A chip package rests on this part in a test socket, and sinks with it onto 874 spring probes when the doors shut. We need 500 a year. Positions are in mm from the package's centre, heights from the part's underside at rest.

- Package: 25 x 24, substrate 1 thick, dropped in from above. Balls 0.3 across, standing 0.2, 0.5 apart at the closest; no ball at one corner.
- Probe tips: 0.13 across, one under each ball, at height 1.3.
- Travel: 0.8 down, guided by two 2.5 dowels at (±18.5, 4).
- Four springs, 3 across, lift it at (±15, ±17.5) with about 1 N each.
- Two keepers, 16 x 3.6, centred at (0, ±21.3), stop its rise at height 1.5. Each stands on a fixed seat, 12.6 x 3.6.
- Room: 44.7 wide, 4.7 high; four eyes of radius 3.6 pass at (±19.6, ±24.9).
- 125 °C; it must insulate.

The package has to be centred twice: roughly by its edges, then finely by its balls. Doing both in one moulding avoids a fit between two parts. Filled PEEK suits the heat and flows into the thin walls.

The nest is 25.2 x 24.2 mm with a 1 mm lead-in, and 3 mm reliefs keep the package's corners free. Its floor is 1.5 mm thick. Each ball drops into a square cup, 0.36 mm at the mouth and tapering over 0.25 mm to a 0.24 mm hole, through which the probe meets it. Between the closest mouths 0.14 mm of plastic remains. The thin floor keeps the core pins short.

The plate is 44 mm square, 3 mm high, and cut at the corners to clear the eyes. At the keepers it steps down to 1.5 mm, which makes the ledges that stop it, with notches right through round the seats. The dowel holes are reamed to 2.53 mm, a sliding fit.

The model, in CadQuery:

```python
"""Floating plate."""

import math

import cadquery as cq

DRAFT = 0.5
SIDES = (1, -1)


def four(x, y):
    return [(x, y), (-x, y), (-x, -y), (x, -y)]


def row(count, pitch):
    return [round((i - (count - 1) / 2) * pitch, 3) for i in range(count)]


PACKAGE, BALL_PITCH, ROW_PITCH = (25, 24), 0.5, 1.25
BALL_HOLE = 0.24
CUP_W = 0.36
CUP_DEPTH = 0.25
CORE_BALLS = [(x, y) for y in row(9, 0.8) for x in row(11, 0.65)]
SIDE_BALLS = [(s * (7.15 + u), v) for s in SIDES for v in row(7, ROW_PITCH) for u in row(10, 0.7)]
END_BALLS = [(v, s * (7.2 + u)) for s in SIDES for v in row(5, ROW_PITCH) for u in row(9, 0.7)]
CORNER_BALLS = [p for i, u in enumerate(row(11, 0.65)) for j, v in enumerate(row(9, 0.65)) if (i + j) % 2 == 0
                for p in four(7 + u, 7.3 + v)]
EDGE_BALLS = [(s * x, y) for x, count in ((11.75, 43), (11, 43)) for s in SIDES for y in row(count, BALL_PITCH)]
EDGE_BALLS += [(x, s * y) for y, count in ((10.5, 41), (11.25, 46)) for s in SIDES for x in row(count, BALL_PITCH)]
EDGE_BALLS.remove((-11.25, -11.25))  # the index corner has no ball
BALLS = CORE_BALLS + SIDE_BALLS + END_BALLS + CORNER_BALLS + EDGE_BALLS
DOWEL_SLIDE = 2.53
SOCKET_DOWELS = [(s * 18.5, 4) for s in SIDES]  # off centre, so that the socket fits one way
FLOAT_W = 44
FLOAT_H = 3
FLOAT_T = 1.5
FLOAT_CORNER = 5
NEST, NEST_LEAD, NEST_RELIEF = (PACKAGE[0] + 0.2, PACKAGE[1] + 0.2), 1, 3
NEST_CORNERS = four(NEST[0] / 2, NEST[1] / 2)
KEEPER = (16, 3.6)
KEEPER_Y = 21.3
KEEPER_SEAT = 12.6


def level(z):
    return cq.Workplane("XY", origin=(0, 0, z))


def cells(places, *steps):
    """The room that a square core pin leaves at each place; steps are its (height, width)."""
    half = [(width / 2, z) for z, width in steps]
    profile = half + [(-x, z) for x, z in reversed(half)]
    across = cq.Workplane("YZ").polyline(profile).close().extrude(BALL_PITCH, both=True)
    cell = (
        cq.Workplane("XZ").polyline(profile).close().extrude(BALL_PITCH, both=True)
        .intersect(across)
        .solids().val()
    )
    return cq.Workplane("XY").pushPoints(places).eachpoint(lambda loc: cell.moved(loc))


def ball_cups():
    return cells(BALLS, (0, BALL_HOLE), (FLOAT_T - CUP_DEPTH, BALL_HOLE), (FLOAT_T, CUP_W))


def pierced(blank, field):
    return blank.cut(field, clean=False)  # there are no faces to merge


def floating_plate_blank():
    outline = cq.Sketch().rect(FLOAT_W, FLOAT_W).vertices().chamfer(FLOAT_CORNER)
    plate = cq.Workplane("XY").placeSketch(outline).extrude(FLOAT_H, taper=DRAFT)

    # nest for the 25 x 24 package, wider at the top by its draft
    spread = 2 * (FLOAT_H - FLOAT_T) * math.tan(math.radians(DRAFT))
    plate = (
        plate.copyWorkplane(level(FLOAT_H))
        .rect(NEST[0] + spread, NEST[1] + spread)
        .cutBlind(FLOAT_T - FLOAT_H, taper=DRAFT)
    )
    nest_rim = plate.faces(">Z").val().innerWires()[0]
    plate = plate.newObject(nest_rim.Edges()).chamfer(NEST_LEAD)

    # the package's corners lie free
    plate = (
        plate.copyWorkplane(level(FLOAT_H))
        .pushPoints(NEST_CORNERS)
        .circle(NEST_RELIEF / 2)
        .cutBlind(FLOAT_T - FLOAT_H, taper=DRAFT)
    )

    for length, depth in ((KEEPER[0], FLOAT_H - FLOAT_T), (KEEPER_SEAT, FLOAT_H)):  # ledges under the keepers, notches round their seats
        pocket = cq.Sketch().rect(length + 0.6, KEEPER[1] + 0.6).vertices().fillet(1.3)
        plate = (
            plate.copyWorkplane(level(FLOAT_H))
            .rarray(1, 2 * KEEPER_Y, 1, 2)
            .placeSketch(pocket)
            .cutBlind(-depth, taper=DRAFT)
        )

    return plate.copyWorkplane(level(FLOAT_H)).pushPoints(SOCKET_DOWELS).hole(DOWEL_SLIDE)


result = pierced(floating_plate_blank(), ball_cups())
```
